This is the body of an air gripper, 1,000 a year, at up to 6.5 bar; three jaws slide out 4 mm at 0, 120 and 240°, on flanges 13.94 x 6.94 mm under 8 mm necks, each bearing 130 N at its finger face, 12.8 mm above its underside, or about 100 N on a 50 mm finger, 62.8 mm above it. Heights run from the joint with a 51.5 mm cap (32.9 mm spigot, nine M3 screws on a 43.5 mm circle): the jaws' undersides lie at 18.23 mm; a 32.7 mm piston's 2.62 mm quad ring sweeps 3.7 to 10.9 mm; its post stops at 7 mm, its spring, 18.4 mm inside, at 13.5 mm, and its 9.44 mm stem's three-armed head, 10.8 mm in radius, at 17.7 mm. M3 mounting screws pass at 60, 180 and 300° on a 45 mm circle, two M5 hoses enter the side, and 8 mm switches look at jaws 0 and 240° from radius 28.7 mm. A 2.5 mm pin at 140° and radius 22.5 mm clocks the cap, whose air ways meet the joint on a 41 mm circle, at 282° (opening, and on to the piston's underside) and 322° (closing). A 1.21 mm cover plate on three M2 screws closes the front.

One block has to be cylinder, stem bearing and jaw guide, so that all three stay in line. I turn it from 7075-T6 bar and mill the rest; hard anodising gives the bore and slots a wearing surface.

The bore is 33 mm and 13.5 mm deep, with a 1 mm cone at its mouth for the seal. A 17.6 mm boss reaches down to 7 mm inside the spring. It stops the piston's post and lengthens the stem bore to 10.7 mm without adding height.

The T-slots are 14 x 7 mm, which leaves 0.06 mm of play before coating. Their necks run down to 17.7 mm, level with the wedge chamber's floor, so the arms fit and grease collects under the jaws.

Bevels between the jaws, with 6.1 mm pockets, let the mounting screws in from the front. The closing port breaks into the cylinder. The opening port stays blind, because the seal passes behind it, and a 2 mm channel leads it down to the joint. Flat seats at radius 23.4 mm carry the switch clamps.

The model, in CadQuery:

```python
"""Housing."""

import math
import cadquery as cq

BODY_D = 51.5
BODY_R = BODY_D / 2
JAW_ANGLES = (0, 120, 240)
MOUNT_ANGLES = (60, 180, 300)
CLAMP_ANGLES = (0, 240)
EDGE = 0.3  # broken edges and lead-ins
SEAM_EDGE = 0.15
BLEND = 0.76  # in the corners of the clamps' seats
PITCH = {2: 0.4, 3: 0.5, 5: 0.8}  # ISO 261, coarse
RUN_OUT = 1.6  # pitches of drilled hole under a thread
DRILL_POINT = 140
MOUNT_PCD = 45
M3_CLEAR = 3.4
PIN_D, PIN_L, PIN_R, PIN_ANGLE = 2.5, 10, 22.5, 140
PIN_SEAT_D, PIN_SEAT_DEPTH = PIN_D - 0.01, PIN_L / 2  # pressed into the housing
REAM_STOCK, REAM_RUN_OUT = 0.2, 1  # a reamed hole is drilled so much smaller and deeper
PORT_THREAD, PORT_DEPTH = 5, 5
PORT_MOUTH_D, PORT_SPOT_D, PORT_SPOT_R = 5.5, 9.2, BODY_R - 0.6
CLOSE_PORT_ANGLE, CLOSE_PORT_Z = 320, 13.5
OPEN_PORT_ANGLE, OPEN_PORT_Z = 285, 6
CLOSE_PORT_DRILLED = 10  # breaks into the rod side
DIRECT_PCD = 41
DIRECT_CLOSE_ANGLE = 322
CHANNEL_D, OPEN_CHANNEL_ANGLE = 2, 282
CHANNELS = ((OPEN_CHANNEL_ANGLE, OPEN_PORT_Z), (DIRECT_CLOSE_ANGLE, CLOSE_PORT_Z))
CAP_SCREW_PCD = 43.5
CAP_SCREW_ANGLES = (16, 44, 81, 120, 159, 196, 224, 256, 344)
CAP_THREAD_DEPTH = 6
HOUSING_H = 30
BORE_D, BORE_DEPTH = 33, 13.5  # its hard coat is polished to Ra 0.4
SEAL_LEAD_L, SEAL_LEAD_R = 1, 0.4  # the cone that a quad ring rides up
GUIDE_D, GUIDE_Z = 17.6, 7  # a boss inside the spring: one jaw's thrust on the wedge meets the stem within its guide
STEM_BORE = 9.5
STEM_GROOVE_D, STEM_GROOVE_W, STEM_GROOVE_Z = 12.5, 2.2, GUIDE_Z + 2.5
CHAMBER_D, CHAMBER_Z = 18, 17.7  # the wedge's room; with the reliefs under the jaws it stores the grease
SLOT_Z, SLOT_W, SLOT_H, SLOT_NECK_W = 18.2, 14, 7, 8.2  # square in its corners
BEVEL_R, BEVEL_ANGLE = 19.2, 30
POCKET_W, POCKET_Z = 6.1, 16.5
RECESS_D, RECESS_ASIDE, RECESS_Z, RECESS_FLOOR = 6.5, 13.3, 23.7, 14.6
RECESS_LIP = 0.5  # broken where it runs out through the bevel
RECESS_THREAD_DEPTH = 4
SEAT_R, SEAT_W, SEAT_Z = 23.4, 13, 10
SENSOR_R = 28.7
CABLE_GROOVE_D, NOSE_GROOVE_D = 11, 9.5
LABEL_ANGLE, LABEL_Z, LABEL_R = 84, 11, BODY_R - 0.4
LABEL_L = 21
LABEL_W = 5.5
LABEL_GAP = 0.2
COVER_SUNK = 0.5
COVER_GAP = 0.3
COVER_FLAT_R, COVER_CORNER = 11, 5
COVER_SCREW_PCD = 27.6
COVER_THREAD_DEPTH = 4.5
COVER_Z = HOUSING_H - COVER_SUNK
CLAMP_SCREW_XS = (-7, 7)
CLAMP_THREAD_DEPTH = 4.5  # stays well clear of the cylinder


def polar(r, angle, aside=0):
    """The point r out along that angle, and so far to its left."""
    c, s = math.cos(math.radians(angle)), math.sin(math.radians(angle))
    return r * c - aside * s, r * s + aside * c


def on_circle(pcd, angles, z=0):
    return [(*polar(pcd / 2, angle), z) for angle in angles]


def side_plane(angle, r, z, aside=0):
    """A plane that looks outward at that angle; its y runs along the gripper's axis."""
    return cq.Plane((*polar(r, angle, aside), z), (*polar(1, angle + 90), 0), (*polar(1, angle), 0))


def top_plane(at):
    """A plane that looks up."""
    return cq.Plane(at, (1, 0, 0), (0, 0, 1))


def bottom_plane(at):
    """A plane that looks down, for holes from below."""
    return cq.Plane(at, (1, 0, 0), (0, 0, -1))


def on_bevel(r):
    """The height of a bevel, so far from the axis."""
    return HOUSING_H - (r - BEVEL_R) / math.tan(math.radians(BEVEL_ANGLE))


def point_length(d):
    return d / 2 / math.tan(math.radians(DRILL_POINT / 2))


def turned(points):
    """A solid of revolution about the z axis, from its (radius, height) points."""
    return cq.Workplane("XZ").polyline(points).close().revolve(360, (0, 0, 0), (0, 1, 0))


def drilled(d, depth):
    """A blind hole with the drill's point."""
    return turned([(0, 0), (d / 2, 0), (d / 2, -depth), (0, -depth - point_length(d))])


def tapped(size, depth):
    """A blind metric thread."""
    thread = cq.Workplane("XY").circle(size / 2).extrude(-depth)
    return thread.union(drilled(size - PITCH[size], depth + RUN_OUT * PITCH[size]))


def reamed_for_pin(d, depth):
    """A blind hole for the dowel pin, with its lead-in."""
    return (
        cq.Workplane("XY").circle(d / 2).extrude(-depth)
        .union(drilled(PIN_D - REAM_STOCK, depth + REAM_RUN_OUT))
        .union(countersunk(PIN_D + 2 * EDGE))
    )


def countersunk(d):
    """A 90 degree countersink."""
    return turned([(0, 0), (d / 2, 0), (0, -d / 2)])


def cut_at(part, tool, planes):
    """The part with that hole sunk into each of the planes."""
    for plane in planes:
        part = part.cut(tool.val().moved(cq.Location(plane)))
    return part


# Cylinder, stem guide with its seal groove, and the wedge's room
housing = turned([
    (BORE_D / 2 + SEAL_LEAD_R, 0),
    (BODY_R - SEAM_EDGE, 0),
    (BODY_R, SEAM_EDGE),
    (BODY_R, HOUSING_H - EDGE),
    (BODY_R - EDGE, HOUSING_H),
    (CHAMBER_D / 2 + COVER_SUNK + EDGE, HOUSING_H),
    (CHAMBER_D / 2, HOUSING_H - COVER_SUNK - EDGE),
    (CHAMBER_D / 2, CHAMBER_Z),
    (STEM_BORE / 2 + EDGE, CHAMBER_Z),
    (STEM_BORE / 2, CHAMBER_Z - EDGE),
    (STEM_BORE / 2, STEM_GROOVE_Z + STEM_GROOVE_W / 2),
    (STEM_GROOVE_D / 2, STEM_GROOVE_Z + STEM_GROOVE_W / 2),
    (STEM_GROOVE_D / 2, STEM_GROOVE_Z - STEM_GROOVE_W / 2),
    (STEM_BORE / 2, STEM_GROOVE_Z - STEM_GROOVE_W / 2),
    (STEM_BORE / 2, GUIDE_Z + EDGE),
    (STEM_BORE / 2 + EDGE, GUIDE_Z),
    (GUIDE_D / 2 - EDGE, GUIDE_Z),
    (GUIDE_D / 2, GUIDE_Z + EDGE),
    (GUIDE_D / 2, BORE_DEPTH),
    (BORE_D / 2, BORE_DEPTH),
    (BORE_D / 2, SEAL_LEAD_L),
])

# Recess and threads for the cover plate
cover_recess = (
    cq.Workplane("XY", origin=(0, 0, COVER_Z))
    .transformed(rotate=(0, 0, MOUNT_ANGLES[0]))
    .polygon(3, 4 * (COVER_FLAT_R + COVER_GAP))
    .extrude(COVER_SUNK)
    .edges("|Z").fillet(COVER_CORNER + COVER_GAP)
)
housing = housing.cut(cover_recess)
housing = cut_at(
    housing,
    tapped(2, COVER_THREAD_DEPTH),
    [top_plane(at) for at in on_circle(COVER_SCREW_PCD, MOUNT_ANGLES, COVER_Z)],
)

# T-slots, their floors relieved in the middle, and a tapped recess beside each
for angle in JAW_ANGLES:
    slot = cq.Workplane(side_plane(angle, 0, SLOT_Z)).box(
        SLOT_W, SLOT_H, BODY_D, centered=(True, False, False)
    )
    neck = cq.Workplane(side_plane(angle, 0, CHAMBER_Z)).box(
        SLOT_NECK_W, HOUSING_H, BODY_D, centered=(True, False, False)
    )
    housing = housing.cut(slot.union(neck))
    recess = side_plane(angle, RECESS_FLOOR, RECESS_Z, RECESS_ASIDE)
    housing = housing.cut(cq.Workplane(recess).circle(RECESS_D / 2).extrude(BODY_R))
    housing = cut_at(housing, tapped(3, RECESS_THREAD_DEPTH), [recess])

# Bevels between the jaws, each with a pocket for a mounting screw
for angle in MOUNT_ANGLES:
    bevel = (
        cq.Workplane(side_plane(angle, BEVEL_R, HOUSING_H))
        .transformed(rotate=(-BEVEL_ANGLE, 0, 0))
        .box(BODY_D, BODY_D, BODY_R, centered=(True, True, False))
    )
    pocket = (
        cq.Workplane("XY", origin=(*polar(BODY_R, angle), POCKET_Z))
        .slot2D(BODY_D - MOUNT_PCD + POCKET_W, POCKET_W, angle)
        .extrude(HOUSING_H)
    )
    housing = housing.cut(bevel).cut(pocket)
housing = housing.cut(
    cq.Workplane("XY")
    .pushPoints(on_circle(MOUNT_PCD, MOUNT_ANGLES))
    .circle(M3_CLEAR / 2)
    .extrude(HOUSING_H)
)
for z, size in ((RECESS_Z, RECESS_LIP), (on_bevel(MOUNT_PCD / 2), EDGE)):
    housing = (
        housing.edges("%ELLIPSE")
        .filter(lambda e: abs(e.arcCenter().z - z) < 0.001)
        .chamfer(size)
    )

# Seats for the sensor clamps, with grooves for the switch and its cable
seat = (
    cq.Workplane("XY", origin=(SEAT_R, 0, SEAT_Z))
    .box(BODY_R, BODY_D, SEAT_W, centered=(False, True, True))
    .edges("|Y").fillet(BLEND)
)
for angle in CLAMP_ANGLES:
    housing = housing.cut(seat.rotate((0, 0, 0), (0, 0, 1), angle))
    housing = cut_at(
        housing,
        tapped(3, CLAMP_THREAD_DEPTH),
        [side_plane(angle, SEAT_R, SEAT_Z, x) for x in CLAMP_SCREW_XS],
    )
    sensor = cq.Workplane("XY", origin=(*polar(SENSOR_R, angle), 0))
    housing = housing.cut(sensor.circle(CABLE_GROOVE_D / 2).extrude(SEAT_Z - SEAT_W / 2 + BLEND))
    housing = housing.cut(sensor.circle(NOSE_GROOVE_D / 2).extrude(SLOT_Z))

# Side ports, and the channels that lead to them from the cap
closing = side_plane(CLOSE_PORT_ANGLE, PORT_SPOT_R, CLOSE_PORT_Z)
opening = side_plane(OPEN_PORT_ANGLE, PORT_SPOT_R, OPEN_PORT_Z)
for port in (closing, opening):
    housing = housing.cut(cq.Workplane(port).circle(PORT_SPOT_D / 2).extrude(BODY_R))
housing = cut_at(housing, tapped(PORT_THREAD, PORT_DEPTH), [closing, opening])
housing = cut_at(housing, countersunk(PORT_MOUTH_D), [closing, opening])
housing = cut_at(housing, drilled(PORT_THREAD - PITCH[PORT_THREAD], CLOSE_PORT_DRILLED), [closing])
for angle, depth in CHANNELS:
    housing = cut_at(
        housing, drilled(CHANNEL_D, depth), [bottom_plane((*polar(DIRECT_PCD / 2, angle), 0))]
    )

# Threads for the cap screws, and the seat for the dowel pin
housing = cut_at(
    housing,
    tapped(3, CAP_THREAD_DEPTH),
    [bottom_plane(at) for at in on_circle(CAP_SCREW_PCD, CAP_SCREW_ANGLES)],
)
housing = cut_at(
    housing,
    reamed_for_pin(PIN_SEAT_D, PIN_SEAT_DEPTH),
    [bottom_plane((*polar(PIN_R, PIN_ANGLE), 0))],
)

# Recess for the label
housing = housing.cut(
    cq.Workplane(side_plane(LABEL_ANGLE, LABEL_R, LABEL_Z))
    .slot2D(LABEL_L + 2 * LABEL_GAP, LABEL_W + 2 * LABEL_GAP, 90)
    .extrude(BODY_R)
)

result = housing
```
